A plane's blade and its chipbreaker are clamped together by one screw from below, slackened each time the blade is honed. The same screw's head limits how far the blade can be fed out.

- Blade: 2 mm thick, with an 11 mm slot that ends in a 16 mm eye. The head must pass through the eye.
- Chipbreaker: 2 mm thick, tapped M8 x 0.75 right through. Keep within 3 mm above it.
- Under the blade is a pocket 18 mm wide and 4.2 mm deep with round ends. Its front end is 9.2 mm ahead of the screw's axis when the edge is level with the sole. The head must meet it after 1.7 mm of feed.
- The joint must not slip under 140 N along the blade.
- An ordinary screwdriver should fit. 20,000 a year.

The stop fixes the head's diameter: 9.2 mm less 1.7 mm leaves a radius of 7.5 mm. A 15 mm head also passes the 16 mm eye, and bears on 2 mm of blade at each side of the slot. It is 3.5 mm thick, which leaves 0.7 mm to the pocket's floor.

The shank is 4.5 mm long. It goes through 4 mm of blade and chipbreaker and stands out by 0.5 mm, so the whole thickness of the thin strip carries thread.

To hold 140 N on one friction face at 0.15, the screw must pull with about 930 N. Over a core of roughly 7 mm that is under 25 MPa, so soft C10C will do, cold headed with a rolled thread and blackened. A slot 1.5 mm wide and 1.6 mm deep takes the screwdriver. The head's edge is crowned.

The part in CadQuery (millimetres):

```python
"""Chipbreaker screw, drawn head up; in the plane its head is below. z = 0 is where the head bears on the blade."""

import cadquery as cq

SLOT_W, SLOT_DEPTH = 1.5, 1.6
BREAKER_THREAD = 8
BREAKER_HEAD = (15, 3.5)
BREAKER_SCREW_L = 4.5


def screw_profile(d, length, head):
    """A shank with a chamfered tip under a crowned head."""
    r, h = head[0] / 2, head[1]
    return [(0, -length), (d / 2 - 0.5, -length), (d / 2, 0.5 - length), (d / 2, 0), (r, 0), (r, h - 1), (r - 0.6, h - 0.45), (r - 2, h), (0, h)]


profile = screw_profile(BREAKER_THREAD, BREAKER_SCREW_L, BREAKER_HEAD)

piece = cq.Workplane("XZ").polyline(profile).close().revolve(360, (0, 0), (0, 1))

slot = (
    cq.Workplane("XY", origin=(0, 0, BREAKER_HEAD[1]))
    .rect(20, SLOT_W)
    .extrude(-SLOT_DEPTH)
)

result = piece.cut(slot)
```
